The body between a robot's fork and its turning tool flange. Datum: where the bend axis (y, left) crosses the twist axis (x, forward).

- Right: reducer output, 52 mm pilot, seat at y = -36, eight M4 on 30 mm.
- Left: bearing carrier, 38 mm spigot with a 26 mm recess to y = 64, seat at y = 60, four M3 on 44 mm.
- Front: crossed roller bearing, 106 mm outside, shoulder at x = 78; seal ring at x = 84, eight M3 at 61 mm radius, ±45, 75, 105 and 135°.
- Lip seal 65 × 5 at x = 54; a 77.6 mm gear between seal and bearing.
- Pinion shaft along x at y = 44.8: 22 mm ball bearing at x = 17.5 with a wave washer, 0.45 mm high as fitted, in front of it, 14 mm needle bearing at x = 47, 33 mm bevel gear at x = 5 to 17, 15.2 mm pinion at x = 61.5 to 75.2. A 24 mm end cap at x = -29 shuts the bore.
- Cables need a 45 mm way along x.
- The fork is 125 mm wide inside, but round the reducer a boss 92 mm across stands in to y = -40.
- Peaks: 54 N m bending, 30 N m twisting.
- 40 a year; low mass matters.

Everything here hangs at the end of an arm, so the body is aluminium. Its ring and two unequal cheeks would waste most of a billet, and I cast it in sand from A356.

The front is a ring about 135 mm across and 32 mm deep for bearing, gear and seal, all bored from the front on one axis. Two cheeks run back from it to the bend axis and end in a 32 mm radius. Their inner faces stand about 25 mm off centre, which leaves at least 48 mm for cables.

The right cheek is only 13 mm thick, because it just takes the reducer's output. At 54 N m each of its eight screws holds 450 N by friction. The left cheek is 35 mm thick and takes the bevel gear in a 38 mm bore. The gear's rim stands a good 1 mm past the seat, into the carrier's recess.

Both pinion bearings are seated from behind on one line. The bores step down from 24 to 14 mm, so they stay aligned.

At ±60 mm the sides clear the fork by 2.5 mm. The right cheek's face, at y = -38, clears the fork's boss by 2 mm, and the back of the ring, at x = 52, by 6 mm.

The part in build123d (millimetres):

```python
"""Wrist body."""

import math
from collections import namedtuple
from functools import cache
from build123d import *

X = Vector(1, 0, 0)
Y = Vector(0, 1, 0)
PITCH = {3: 0.5, 4: 0.7, 5: 0.8, 6: 1, 8: 1.25, 10: 1.5, 12: 1.75, 16: 2, 20: 2.5}
STOCK, DRAFT = 3, 2  # height of the cut over the front face, where the casting has 2 mm of stock; a boss's draft unless another is given
LEAD = 0.5
SEAT = 0.01
DRILL_POINT = 140
MARK_POINT = 118  # of the drill that spots the zero marks
Bore = namedtuple("Bore", "name face d depth above lead cored", defaults=(0, 0, 0))  # depth 0 only faces; cored: what is open already
Back = namedtuple("Back", "name face d width through")  # a face cut from behind, through a bore
Pocket = namedtuple("Pocket", "name face outline depth above", defaults=(0,))
Holes = namedtuple("Holes", "name face at d depth kind above fine", defaults=("through", 0, 0))  # through, flat, mark, bore, tap, tap through, ream, ream through; fine: a pitch


def facing(origin, way, x_dir=None):
    """A plane through origin that looks along way."""
    return Plane(origin=origin, x_dir=x_dir or (Y if abs(way.X) > 0.9 else X), z_dir=way)


def flipped(plane):
    return Plane(origin=plane.origin, x_dir=plane.x_dir, z_dir=-plane.z_dir)


def polar(r, angle):
    return r * math.cos(math.radians(angle)), r * math.sin(math.radians(angle))


def ring(d, count, start=0):
    return [polar(d / 2, start + k * 360 / count) for k in range(count)]


def spun(points):
    """The solid of revolution about z with the half section points (r, z)."""
    with BuildPart() as solid:
        with BuildSketch(Plane.XZ):
            Polygon(*[p for p, q in zip(points, [*points[1:], points[0]]) if math.dist(p, q) > 1e-6], align=None)
        revolve(axis=Axis.Z)
    return solid.part


def pitch_of(holes):
    return holes.fine or PITCH.get(holes.d, 0)


def pilot_drill(holes):
    """Diameter and full depth of the drill that goes before a tap or reamer."""
    if holes.kind.startswith("tap"):
        return round(holes.d - pitch_of(holes) + 0.01, 1), holes.depth + 3 * pitch_of(holes)
    return round(holes.d - 0.2, 1), holes.depth + 1


def waste(cuts):
    """The metal that the machined features take away."""
    out = []
    for cut in cuts:
        if isinstance(cut, Pocket):
            out += [Solid.extrude(cut.face.offset(-cut.depth) * f, cut.face.z_dir * (cut.depth + cut.above)) for f in cut.outline.faces()]
        elif isinstance(cut, Back):
            out.append(Solid.make_cylinder(cut.d / 2, cut.width, flipped(cut.face)))
        elif isinstance(cut, Bore):
            r = cut.d / 2
            out.append(cut.face * spun([(0, -cut.depth), (r, -cut.depth), (r, -cut.lead), (r + cut.lead, 0), (r + cut.lead, cut.above), (0, cut.above)]))
        else:
            floor = [(0, -cut.depth)]
            if cut.kind in ("tap", "ream"):
                d, deep = pilot_drill(cut)
                floor = [(0, -deep - d / 2 / math.tan(math.radians(DRILL_POINT / 2))), (d / 2, -deep), (d / 2, -cut.depth)]
            elif cut.kind == "mark":
                floor = [(0, -cut.depth - cut.d / 2 / math.tan(math.radians(MARK_POINT / 2)))]
            hole = spun([*floor, (cut.d / 2, -cut.depth), (cut.d / 2, cut.above), (0, cut.above)])
            out += [cut.face * Pos(x, y) * hole for x, y in cut.at]
    return out


def zero_mark(face, at=(0, 0)):
    """One of two dots that line up across a joint at its zero. They tell the motor's turn, and its absolute encoder the rest."""
    return Holes("zero mark", face, [at], 2, 1, "mark", 1)


def boss(plane, d, height, draft=DRAFT):
    """A round cast boss, d across at its foot."""
    return Solid.make_cone(d / 2, d / 2 - height * math.tan(math.radians(draft)), height, plane)


def pad(plane, w, h, height, r=5, draft=6):
    """A cast pad with round corners, w by h at its foot."""
    lean = 2 * height * math.tan(math.radians(draft))
    with BuildPart() as solid:
        with BuildSketch(plane):
            RectangleRounded(w, h, r)
        with BuildSketch(plane.offset(height)):
            RectangleRounded(w - lean, h - lean, r)
        loft(ruled=True)
    return solid.part


def prong(side, y, x=0, z=0):
    """A plane that looks out of the left (1) or right (-1) prong. Its y runs against z on the left."""
    return facing((x, side * y, z), Y * side)


RING_D, RING_HALF, RING_X = 134, 60, (52, 84)
CHEEK_R, CHEEK_IN, BEND_CHEEK_Y = 32, 25, 38
TWIST_MODULE, TWIST_GEAR_Z, TWIST_PINION_Z = 0.8, 95, 17
TWIST_OFFSET = TWIST_MODULE * (TWIST_GEAR_Z + TWIST_PINION_Z) / 2
CROSS_ROLLER, CROSS_ROLLER_X = (90, 106, 8), 78
REAR_SEAL = (55, 65, 5)
REAR_SEAL_X = 54
GEAR_ROOM_X = REAR_SEAL_X + REAR_SEAL[2]
NEEDLE_BEARING, NEEDLE_X = (10, 14, 10), 47  # HK1010
PINION_BEARING, PINION_BEARING_X = (8, 22, 7), 17.5  # 608
WAVE_FITTED = 0.45
END_CAP = (24, 7)
BEND_OUT_D, BEND_OUT_Y, BEND_OUT_PCD = 52, 36, 30
BEVEL_ROOM_D, BEVEL_ROOM_L, TRUNNION_PCD = 38, 32, 44
RETAINER_SCREWS = [polar(61, way * a) for way in (1, -1) for a in (45, 75, 105, 135)]


def twist_face(x, y=0):
    return facing((x, y, 0), X)


@cache
def wrist_casting():
    front = RING_X[1] + 2
    with BuildPart() as cheeks:
        with BuildSketch(Plane.XZ):
            Circle(CHEEK_R)
            Polygon(polar(CHEEK_R, -98), (RING_X[0] + 2, -CHEEK_R - 8), (RING_X[0] + 2, CHEEK_R + 8), polar(CHEEK_R, 98), align=None)
        extrude(amount=80, both=True)
        with BuildSketch(Plane.XY):
            for side, out in ((1, RING_HALF), (-1, BEND_CHEEK_Y)):
                Polygon(*[(x, side * y) for x, y in ((-40, CHEEK_IN + 1), (60, CHEEK_IN - 1), (60, out + 4), (-40, out + 2))][::side], align=None)
        extrude(amount=60, both=True, mode=Mode.INTERSECT)
        add(flipped(twist_face(front)) * spun([(0, 0), (RING_D / 2 + 0.5, 0), (RING_D / 2 - 2.5, 130), (0, 130)]), mode=Mode.INTERSECT)
    with BuildPart() as wrist:
        add(boss(flipped(twist_face(front)), RING_D + 2, front - RING_X[0], 1.5))
        add(cheeks.part)
        add(pad(flipped(twist_face(front)), 2 * RING_HALF + 10, RING_D + 30, 130, 2, 1.3), mode=Mode.INTERSECT)
    return wrist.part


def wrist_cuts():
    front, behind = twist_face(RING_X[1]), flipped(twist_face(-CHEEK_R, TWIST_OFFSET))
    in_line = lambda name, d, x, kind: Holes(name, behind, [(0, 0)], d, x + CHEEK_R, kind, 1)
    with BuildSketch() as side:
        with Locations((26, 0)):
            Rectangle(130, 110)
    with BuildSketch() as cheek:
        with Locations((RING_X[0] - 55, 0)):
            RectangleRounded(109, 120, 12)
    return [
        Bore("front face", front, RING_D + 8, 0, STOCK),
        Bore("crossed roller seat", front, CROSS_ROLLER[1], RING_X[1] - CROSS_ROLLER_X, 0, LEAD),
        Bore("bearing shoulder", twist_face(CROSS_ROLLER_X), CROSS_ROLLER[1] - 5, 3),
        Bore("gear room", twist_face(CROSS_ROLLER_X - 3), 86, CROSS_ROLLER_X - 3 - GEAR_ROOM_X),
        Bore("rear seal seat", twist_face(GEAR_ROOM_X), REAR_SEAL[1], REAR_SEAL[2], 0, LEAD),
        Bore("cable way", twist_face(REAR_SEAL_X), REAR_SEAL[0] + 3, 3),
        Holes("pinion room", twist_face(GEAR_ROOM_X), [(TWIST_OFFSET, 0)], 16, 0, "flat", CROSS_ROLLER_X + 1 - GEAR_ROOM_X),
        in_line("end cap seat", END_CAP[0], PINION_BEARING_X - 1, "bore"),
        in_line("ball bearing seat", PINION_BEARING[1] + SEAT, PINION_BEARING_X + PINION_BEARING[2] + WAVE_FITTED, "bore"),
        in_line("needle bearing's way", NEEDLE_BEARING[1] + 0.5, NEEDLE_X, "flat"),
        in_line("pinion's way", NEEDLE_BEARING[1] - 0.5, GEAR_ROOM_X + 0.5, "flat"),
        in_line("needle bearing seat", NEEDLE_BEARING[1] - 3 * SEAT, NEEDLE_X + NEEDLE_BEARING[2], "bore"),
        Holes("seal ring screws", front, RETAINER_SCREWS, 3, 7, "tap"),
        Pocket("left side", prong(1, RING_HALF), side.sketch, 0, 9),
        Bore("bevel room", prong(1, RING_HALF), BEVEL_ROOM_D, BEVEL_ROOM_L, 0, LEAD),
        Holes("trunnion screws", prong(1, RING_HALF), ring(TRUNNION_PCD, 4, 45), 3, 9, "tap"),
        zero_mark(prong(1, RING_HALF, RING_X[0] + 4)),
        Pocket("right side", prong(-1, RING_HALF), side.sketch, 0, 9),
        Pocket("right cheek", prong(-1, BEND_CHEEK_Y), cheek.sketch, 0, 5),
        Bore("bend output pilot", prong(-1, BEND_CHEEK_Y), BEND_OUT_D, BEND_CHEEK_Y - BEND_OUT_Y, 0, LEAD),
        Holes("bend output screws", prong(-1, BEND_OUT_Y), ring(BEND_OUT_PCD, 8), 4, BEND_OUT_Y - CHEEK_IN + 1, "tap through"),
    ]


@cache
def make_wrist_body():
    with BuildPart() as wrist:
        add(wrist_casting())
        add(waste(wrist_cuts()), mode=Mode.SUBTRACT)
    return wrist.part


result = make_wrist_body()
```
